Upright member of the welded bracket that holds up the front of a belt grinder's frame.

- Stands on a foot plate 6 thick and 92 wide, which lies on the machine's base plate (datum, height 0).
- A stiffening rib, 6 thick and 234 high, is welded up the middle of its back.
- The frame's flat side bears on its front. Four M8 bolts enter the frame on 53 across x 58 high, centred 234.9 above the datum and 2 behind the foot plate's middle.
- The frame must slide 7 each way, front to back, to tighten a drive belt, and then be clamped. Welding scatter of 1 in height has to be taken up.
- The frame's top edge is about 300 above the datum.
- Load: 150 N along the sliding direction, 239 above the datum.
- 150 a year; dusty workshop.

This is a flat plate, 92 x 288 x 6, laser cut from mild steel that welds readily to foot and rib. It matches the foot's width and, standing on it, ends at 294, just below the frame's top edge.

The four bolt holes are level slots, 10 wide and 18 between end centres. They are centred on the plate, so the M8 bolts, 2 behind its middle, can travel 8 rearward and 12 forward, against the 7 asked, and have 1 up and down for weld scatter. The slots' inner ends stay 12.5 from the middle, so they clear the rib by 9.5. The laser cuts them with the outline, so they cost no extra set-up.

The push acts in the plate's own plane, where it is stiff. At the foot, 150 N x 233 = 35 Nm on a section of 6 x 92 gives about 4 MPa. The rib takes care of bending the other way. The plate is powder coated after welding.

The part in FreeCAD (millimetres):

```python
"""Bracket upright, drawn lying flat: y is up, from its lower edge, which stands 6 above the base plate."""

import FreeCAD as App
import Part
from FreeCAD import Vector

SHAFT_HEIGHT = 88.9
STAND_W = 150
AXIS_H = STAND_W + SHAFT_HEIGHT  # spindle and motor above the base plate
POST_T = 6
POST_W = 92
POST_H = 288
POST_SLOT = (18, 10)
POST_BOLTS, POST_BOLTS_AT = (53, 58), (135, -4)


def slot(x, y):
    """Slot cutter along x, centred on (x, y), through the thickness of the post."""
    half = POST_SLOT[0] / 2
    r = POST_SLOT[1] / 2
    a = Vector(x - half, y - r, 0)
    b = Vector(x + half, y - r, 0)
    c = Vector(x + half, y + r, 0)
    d = Vector(x - half, y + r, 0)
    wire = Part.Wire([
        Part.LineSegment(a, b).toShape(),
        Part.Arc(b, Vector(x + half + r, y, 0), c).toShape(),
        Part.LineSegment(c, d).toShape(),
        Part.Arc(d, Vector(x - half - r, y, 0), a).toShape(),
    ])
    return Part.Face(wire).extrude(Vector(0, 0, POST_T))


upright = Part.makeBox(POST_W, POST_H, POST_T, Vector(-POST_W / 2, 0, 0))
bolts_y = AXIS_H + POST_BOLTS_AT[1] - POST_T
for i in (-1, 1):
    for j in (-1, 1):
        upright = upright.cut(slot(i * POST_BOLTS[0] / 2, bolts_y + j * POST_BOLTS[1] / 2))

result = upright
Part.show(result)
```
